Please design the adaptor that joins a robot bird to its pole. Measure everything down from its top face.

From above it takes a 28.5 mm spigot, 38 mm long, whose 38 mm collar rests on the top face. The spigot has a groove 8 mm wide and 22 mm in diameter, centred 27 mm down. From below it takes a painted steel tube of 38 mm or 1 1/2 inch, which should go in about 38 mm.

An M10 hand screw clamps the spigot 11 mm down, at any heading. An M6 x 25 set screw runs in the groove and must be able to back out clear of the spigot without sticking out. The tube is gripped for good by M6 set screws. All screws should be reached from one side.

A storm pushes with 90 N, 217 mm above the top face. It stays outdoors all year. We need 60 a year.

Two bores on one axis do the job: 29 mm from the top, and 38.6 mm from below, 38 mm deep. The step between them stops the tube 40 mm down, 2 mm below the spigot's end. Both mouths are chamfered by 1 mm.

Strength hardly matters. Round the tube the wall is 6.2 mm, and 90 N x 295 mm on 8,750 mm³ is 3 MPa. Thread length matters more, because the screws are worked often. A lug with a flat end 18 mm wide reaches 40 mm from the axis and gives the M10 screw 25.5 mm of thread. The 25 mm keeper, backed out flush with the lug, has its tip 15 mm from the axis, outside the 14.5 mm bore radius.

The tube's two M6 screws sit 52 and 67 mm down, so they also resist tilting. With its lug the outline is not round, so I mill it from 6061-T6 block, which needs no paint outdoors.

CAD program (build123d, mm):

```python
"""Socket."""

import math
from build123d import *

SOCKET_D = 51
SOCKET_L = 78
LUG_REACH = 40
LUG_W = 18
LUG_R = 3
SOCKET_BORE, POLE_BORE, POLE_DEEP = 29, 38.6, 38  # for a 1 1/8 inch spigot and a painted 38 mm or 1 1/2 inch tube
CLAMP_DOWN, KEEPER_DOWN, GRIPS_DOWN = 11, 27, (52, 67)  # the screws in the lug, from the socket's top


def facing(origin, z, x=None):
    return Location(Plane(origin, x_dir=x, z_dir=z))


FLIP = Rot(180, 0, 0)


def socket_outline():
    with BuildSketch() as outline:
        with BuildLine():
            lean = math.degrees(math.acos(SOCKET_D / 2 / math.hypot(LUG_REACH, LUG_W / 2)) + math.atan2(LUG_W / 2, LUG_REACH))
            back = CenterArc((0, 0), SOCKET_D / 2, lean, 360 - 2 * lean)
            Polyline(back @ 1, (LUG_REACH, -LUG_W / 2), (LUG_REACH, LUG_W / 2), back @ 0)
        make_face()
        fillet(outline.vertices().group_by(Axis.X)[-1], LUG_R)
    return outline.sketch


with BuildPart() as socket:
    extrude(socket_outline(), amount=-SOCKET_L, dir=(0, 0, 1))
    CounterSinkHole(SOCKET_BORE / 2, SOCKET_BORE / 2 + 1, SOCKET_L, 90)
    with Locations(Pos(0, 0, -SOCKET_L) * FLIP):
        CounterSinkHole(POLE_BORE / 2, POLE_BORE / 2 + 1, POLE_DEEP, 90)
    for d, down in ((10, CLAMP_DOWN), (6, KEEPER_DOWN), *[(6, grip) for grip in GRIPS_DOWN]):
        with Locations(facing((LUG_REACH, 0, -down), (1, 0, 0))):
            Hole(d / 2, LUG_REACH)

result = socket.part
```
